A motor controller rides beside each arm tube of a drone. Its base already has a saddle for the tube; this part closes round the other side.

Datum: the tube's axis at the controller's middle, z away from the controller.
- Tube: carbon, 56 mm outside. Apart from a cable port under the controller, it must not be drilled or scored here.
- Base: 156 mm along the tube, 102 mm across, its rim at z −1.
- Four M4 × 45 screws, 68 mm either way along and 43 mm either way across. Their threads, in the controller, start at z −34.7 and are 9 mm deep.
- Controller: under 1 kg, its mass about 45 mm off the axis, shaken at 5 g.
- It must not turn or slide on the tube.
- Sun, spray, rotor wash. 80,000 a year.

Shaking turns the controller about the tube with 50 N × 45 mm = 2.3 N·m. Friction can hold that: four screws at only 300 N each squeeze the tube with 1.2 kN, and at a friction of 0.2 on both sides that gives 13 N·m. So no further hole is needed in the carbon.

The shell touches the tube only in two lands, 23 mm long, beyond the ends of the controller. Between them it stands 4 mm clear, so a small bow in tube or moulding can't make it rock. Walls are 2.6 mm, and two windows open the crown.

The flange starts at z 1, leaving 2 mm to the base, so the screws pull on the tube and not on flange against flange. It is 3.5 mm thick, with five ribs each side against bending. The screw heads sit at z 4.5, which puts nearly 6 mm of thread into the controller.

PA6-GF30, injection-moulded; the windows shut off on the core, so there are no slides.

The model, in CadQuery:

```python
"""Controller clamp. Lies on the tube; z points away from the controller."""

import cadquery as cq

DRAFT = 1.0
CLEAR = {2.5: 2.9, 2.9: 3.4, 3: 3.4, 4: 4.5, 4.2: 4.7, 5: 5.5, 6: 6.6, 8: 8.4}

TUBE_D = 56
ESC_L = 156
ESC_H = 102


def turned(profile):
    """Revolves half a profile of (radius, x), completed by symmetry, about the tube's axis."""
    right = [(x, radius) for radius, x in profile]
    left = [(-x, radius) for x, radius in right[::-1]]
    return cq.Workplane("XY").polyline(left + right).close().revolve(360, (0, 0), (1, 0))


def downward(z):
    """A workplane at height z that extrudes towards the controller."""
    return cq.Workplane(cq.Plane(origin=(0, 0, z), xDir=(1, 0, 0), normal=(0, 0, -1)))


r, half = TUBE_D / 2, ESC_L / 2

saddle = turned([(r + 6.6, half - 8), (r + 2.6, half), (r + 2.6, half + 23), (0, half + 23)])
envelope = cq.Workplane("XY", origin=(0, 0, 1)).rect(ESC_L + 44, ESC_H).extrude(39, taper=DRAFT)

plate = (
    cq.Workplane("XY", origin=(0, 0, 1))
    .placeSketch(cq.Sketch().rect(ESC_L - 4, ESC_H).vertices().fillet(8))
    .extrude(3.5, taper=2)
)
ribs = (
    cq.Workplane("XY", origin=(0, 0, 4))
    .rarray(28, 81, 5, 2)
    .rect(2.2, 19)
    .extrude(10, taper=DRAFT)
)

clamp_room = turned([(r + 4, half - 9), (r, half - 1), (r, half + 60), (0, half + 60)])

window = (
    cq.Sketch()
    .polygon([(-44, 5), (44, 5), (30, 21), (-30, 21), (-44, 5)])
    .vertices()
    .fillet(3)
)
windows = downward(38).placeSketch(window).extrude(18, taper=2).mirror("XZ", union=True)

screws = (
    downward(4.5)
    .rarray(2 * 68, 2 * 43, 2, 2)
    .circle((CLEAR[4] + 0.1) / 2)
    .extrude(3.5, taper=DRAFT)
)

result = (
    saddle.intersect(envelope)
    .union(plate)
    .union(ribs)
    .cut(clamp_room)
    .cut(windows)
    .cut(screws)
)
```
